Three infrared sensors look out through a floor robot's bumper, and this part covers their openings, hides them from view and takes the same knocks from furniture as the bumper. It lies in a shallow recess whose floor is a cylinder of 176.6 mm radius, running from 11 to 169 degrees round the front; the recess is 27.8 to 54.2 mm above the ground, but between 16.7 and 163.3 degrees its lower edge rises to 32.3 mm, and the bumper's skin stands 0.7 mm over the recess's floor at the top and 1.2 mm at the bottom. The sensor openings are 11 × 10 mm, centred 41 mm up at 15, 68 and 112 degrees, and 50,000 robots are built a year.

One dark band covers all three openings, so nothing marks where the sensors are. It is PC, dyed to pass infrared and tough enough for knocks.

At 1 mm thick it lies between the recess's 0.7 and 1.2 mm depths, so it is within about 0.3 mm of the skin everywhere. Its length along the curve is 177.1 mm × 158° = 488 mm. Moulded from the middle, the plastic would have to flow 244 mm through a 1 mm gap, too far for PC. I therefore cut it flat from sheet on a steel-rule die and bend it hot over a form, so that it doesn't strain to spring straight off its seat.

The outline follows the recess with 0.2 mm of play above and below: 26 mm high at the ends and 21.5 mm between. The band has no holes or clips. It lies on the recess's floor everywhere but at the three openings, so double-sided tape holds it.

The model, in CadQuery:

```python
"""Bumper window."""

import math
import cadquery as cq

TOP = 76
WINDOW_R, WINDOW_T, WINDOW_END, WINDOW_STEP = 176.6, 1, 11, 16.6
WINDOW_DEEP, WINDOW_LOW, WINDOW_TOP = 28, 32.5, 54
FAR = 250  # beyond the body


def polar(radius, angle):
    return radius * math.cos(math.radians(angle)), radius * math.sin(math.radians(angle))


def sector(start, end, z0, z1, radius=2 * FAR):
    points = [(0, 0), *(polar(radius, start + (end - start) * k / 2) for k in range(3))]
    return cq.Workplane("XY", origin=(0, 0, z0)).polyline(points).close().extrude(z1 - z0)


def window_zone():
    """The band of the window, deeper at its ends."""
    zone = sector(WINDOW_END, 180 - WINDOW_END, WINDOW_DEEP, WINDOW_TOP)
    return zone.cut(sector(WINDOW_STEP, 180 - WINDOW_STEP, 0, WINDOW_LOW))


window = (
    cq.Workplane("XY")
    .circle(WINDOW_R + WINDOW_T)
    .circle(WINDOW_R)
    .extrude(TOP)
    .intersect(window_zone())
)

result = window
```
